Two recovery beacons stand above a lander's deck on one shelf, which is held up by four M10 rods. Four shelves are made a year.

The datum is the centre of the rod square; angles are from +x.
- Rods at (±65, ±65), with nuts and washers on both faces.
- Beacon A at (−12, −42) stands in a sleeve with a Ø95 flange; beacon B, Ø82, at (−12, 50).
- Under each, three fittings of up to Ø20 hang through, at radius 16, at 60°, 180° and 300°. Three M4 screws come up at radius 25, at 0°, 120° and 240°.
- Four M4 studs at radius 42.5 round A, at −75°, 15°, 105° and 195°, locate the sleeve above and a skirt below.
- An M8 bolt at (39, 20.5) holds a bracket against B.
- A panel socket, M10 with a Ø20 washer, stands at (−102, 30). It is moulded onto its lead, whose other end is potted into a Ø18 fitting of beacon A.
- Two M3 x 10 screws enter the front edge at x = ±73.
- Load: 35 N from each beacon in a hard lift.
- Sea water and sun.

The loads are small. With 70 N in the middle of a 130 mm span, the weakest section, through both openings, sees about 1 MPa. Threads set the thickness instead: the studs want a good length of M4, and the edge screws need material above and below them. I take 12 mm PVC plate, which doesn't corrode and mills easily, with every opening cut from one side.

The plate is 160 x 186 mm. Under each beacon a Ø26 hole and three Ø22 holes run together into one opening, so the fittings pass with a millimetre all round. M4 screws get 4.5 mm holes, the rods 11 mm and the bracket's bolt 9 mm. The four studs screw into threads right through the plate.

The socket stands outside the plate, on an ear 36 mm wide with 9 mm radii at its root. It can't be threaded through a hole, because its lead has the socket moulded on at one end and a Ø18 fitting potted on at the other. So the ear has a 10.5 mm slot, open at the end, and the socket slides in sideways.

CAD program (FreeCAD, mm):

```python
"""Beacon shelf. The centre of the rod square is at x = 222, y = 0 here, and z = 0 is the underside. Beacon A is the radio beacon, B the strobe."""

import math
import FreeCAD as App
import Part
from FreeCAD import Vector

thirds = (0, 120, 240)  # the three screws under each beacon
clear = {3: 3.4, 4: 4.5, 5: 5.5, 6: 6.6, 8: 9, 10: 11}  # clearance holes, ISO 273 medium
pitch = {3: 0.5, 4: 0.7, 5: 0.8, 6: 1, 8: 1.25, 10: 1.5, 14: 2, 16: 1.5, 72: 1.5}
tap_drill = {3: 2.5, 4: 3.3, 5: 4.2, 6: 5, 8: 6.8, 10: 8.5, 16: 14.5}
edge_thread = 12
station_x, station_half = 222, 65  # x of the rod square's centre, and half its side
beacon_shelf_t = 12
beacon_shelf_l = 160
beacon_shelf_w = 186
edge_screw_x = 73
radio_at, strobe_at = (210, -42), (210, 50)
beacon_screw_r = 25
peg_r = 42.5
switch_at, switch_ear_w, switch_slot = (120, 30), 36, 10.5  # the radio beacon's switch and charging socket stands free on an ear of the shelf
angle_turn = -30
angle_bolt_r = 59
beacon_port_r, beacon_ports, beacon_port_hole, fitting_hole = 16, {"pressure": 60, "socket": 180, "vent": 300}, 26, 22


def polar(r, angle, about=(0, 0)):
    return (about[0] + r * math.cos(math.radians(angle)), about[1] + r * math.sin(math.radians(angle)))


def circle_of(r, angles, about=(0, 0)):
    return [polar(r, a, about) for a in angles]


def grid(w, h):
    return [(sx * w / 2, sy * h / 2) for sx in (-1, 1) for sy in (-1, 1)]


shelf_rods = [(station_x + x, y) for x, y in grid(2 * station_half, 2 * station_half)]
edge_screws = [Vector(station_x + x, -beacon_shelf_w / 2, beacon_shelf_t / 2) for x in (-edge_screw_x, edge_screw_x)]


def hole(d, at):
    """A round cutter through the shelf."""
    return Part.makeCylinder(d / 2, beacon_shelf_t, Vector(at[0], at[1], 0))


def prism(edges):
    """A cutter through the shelf with the given outline."""
    return Part.Face(Part.Wire(edges)).extrude(Vector(0, 0, beacon_shelf_t))


def tapped(d, depth, at, way):
    """A blind thread from a place along way, with three pitches of core hole under it."""
    return [
        Part.makeCylinder(d / 2, depth, at, way),
        Part.makeCylinder(tap_drill[d] / 2, depth + 3 * pitch[d], at, way),
    ]


def beacon_seat(at):
    """The opening for a beacon's three fittings, and the holes for its screws."""
    port_r, fitting_r = beacon_port_hole / 2, fitting_hole / 2
    # half the angle that a fitting's hole takes out of the middle circle
    half = math.degrees(math.acos((port_r**2 + beacon_port_r**2 - fitting_r**2) / (2 * port_r * beacon_port_r)))
    edges = []
    for a in beacon_ports.values():
        start = Vector(*polar(port_r, a - half, at), 0)
        outermost = Vector(*polar(beacon_port_r + fitting_r, a, at), 0)
        end = Vector(*polar(port_r, a + half, at), 0)
        between = Vector(*polar(port_r, a + 60, at), 0)
        following = Vector(*polar(port_r, a + 120 - half, at), 0)
        edges.append(Part.Arc(start, outermost, end).toShape())
        edges.append(Part.Arc(end, between, following).toShape())
    return [prism(edges)] + [hole(clear[4], c) for c in circle_of(beacon_screw_r, thirds, at)]


shelf_pegs = circle_of(peg_r, range(-75, 285, 90), radio_at)
angle_bolt_at = polar(angle_bolt_r, angle_turn, strobe_at)
shelf_inner_x, ear_root_r = station_x - beacon_shelf_l / 2, 9


def round_corners(shape, r, corners):
    """Fillet the upright edges at the given corners."""
    mids = [Vector(x, y, beacon_shelf_t / 2) for x, y in corners]
    edges = [e for e in shape.Edges if any(e.CenterOfMass.distanceToPoint(m) < 1e-3 for m in mids)]
    return shape.makeFillet(r, edges)


def shelf_blank():
    """The shelf with the ear for the switch socket"""
    ear_x = switch_at[0] - switch_ear_w / 2
    ear_ys = (switch_at[1] - switch_ear_w / 2, switch_at[1] + switch_ear_w / 2)
    shelf = Part.makeBox(beacon_shelf_l, beacon_shelf_w, beacon_shelf_t, Vector(shelf_inner_x, -beacon_shelf_w / 2, 0))
    shelf = round_corners(shelf, 4, [(station_x + x, y) for x, y in grid(beacon_shelf_l, beacon_shelf_w)])
    ear = Part.makeBox(2 * switch_ear_w, switch_ear_w, beacon_shelf_t, Vector(ear_x, ear_ys[0], 0))
    ear = round_corners(ear, 6, [(ear_x, y) for y in ear_ys])
    blank = shelf.fuse(ear).removeSplitter()
    return round_corners(blank, ear_root_r, [(shelf_inner_x, y) for y in ear_ys])


def socket_slot():
    """The slot for the switch socket"""
    x, y = switch_at
    r = switch_slot / 2
    low, high = Vector(x, y - r, 0), Vector(x, y + r, 0)
    back = Vector(-switch_ear_w, 0, 0)
    sides = Part.makePolygon([high, high + back, low + back, low])
    return prism([Part.Arc(low, Vector(x + r, y, 0), high).toShape()] + sides.Edges)


cutters = [socket_slot()]  # open, as the socket comes on its lead
cutters += [hole(clear[10], at) for at in shelf_rods]
for at in (radio_at, strobe_at):
    cutters += beacon_seat(at)
cutters += [hole(4, at) for at in shelf_pegs]  # M4
cutters.append(hole(clear[8], angle_bolt_at))
for at in edge_screws:
    cutters += tapped(3, edge_thread, at, Vector(0, 1, 0))

result = shelf_blank().cut(cutters).removeSplitter()
Part.show(result)
```
